Pipes, wires and a logger's lead pass through a freezer's insulated wall at seven places. Each needs a lining that keeps liquid foam out of the passage while the wall is injected, and stays there for good.

The wall measures 50.5 mm from outer face to inner face. Both steel skins have a 30.6 mm hole, on one axis. The lining goes in from one side only and must locate itself against that skin. The far end may not stand out of the wall.

The passage must be 25.4 mm at its narrowest. At three of the places rubber stoppers enter from the insertion side; they taper from 28.4 to 26 mm over 20 mm and must grip. Round each hole a circle of 60 mm is free.

One end sees −35 °C, the other 32 °C, so the lining should lead little heat. Yearly need: 14,000.

At 14,000 a year an injection mould pays, and ABS leads little heat between the two skins. The piece is a tube with a flange.

The flange is 50 mm across and 2 mm thick. It covers the 30.6 mm hole by almost 10 mm all round, stops the sleeve at the right depth and fits the free circle. The tube reaches 50.5 mm from under the flange, so it ends level with the far skin.

Outside it tapers from 30 to 29 mm, which leaves 0.3 mm a side at the first hole and lets it find the second easily. The bore tapers from 26.4 mm at the flange to 25.4 at the end. Both tapers run the same way, so the tube's wall stays 1.8 mm throughout and the core draws out through the flange. The wider mouth also leads the stoppers in, and they still find a squeeze in it.

The sleeve alone doesn't keep the foam out at its far end. There the 29 mm tube leaves a gap of 0.8 mm all round in the 30.6 mm hole, and liquid foam would come out and could run into the passage. So before the wall is injected, a 50 mm disc of adhesive tape closes that hole and the tube's end from the far side. It lies flat, since tube and skin end level, and sticks to 9.7 mm of skin all round. It comes off once the foam has set.

CAD program (OpenSCAD, mm):

```openscad
// Sleeve. A 50 mm disc of tape closes its far end until the foam has set.

$fn = 96;

WIDTH = 711;
ROOM_W = 610;
WALL = (WIDTH - ROOM_W) / 2;
SLEEVE_BORE = 25.4;
SLEEVE_D = 30;
SLEEVE_FLANGE = 50;
SLEEVE_WALL = 2;

// A round body about z, from [diameter, z] corners.
module turned(profile) {
    rotate_extrude()
        polygon([for (p = profile) [p[0] / 2, p[1]]]);
}

module sleeve() {  // lines each way through the wall; 25.4 mm access port
    turned([
        [SLEEVE_BORE + 1, SLEEVE_WALL],
        [SLEEVE_FLANGE - 0.1, SLEEVE_WALL],
        [SLEEVE_FLANGE, 0],
        [SLEEVE_D, 0],
        [SLEEVE_D - 1, -WALL],
        [SLEEVE_BORE, -WALL]
    ]);
}

sleeve();
```
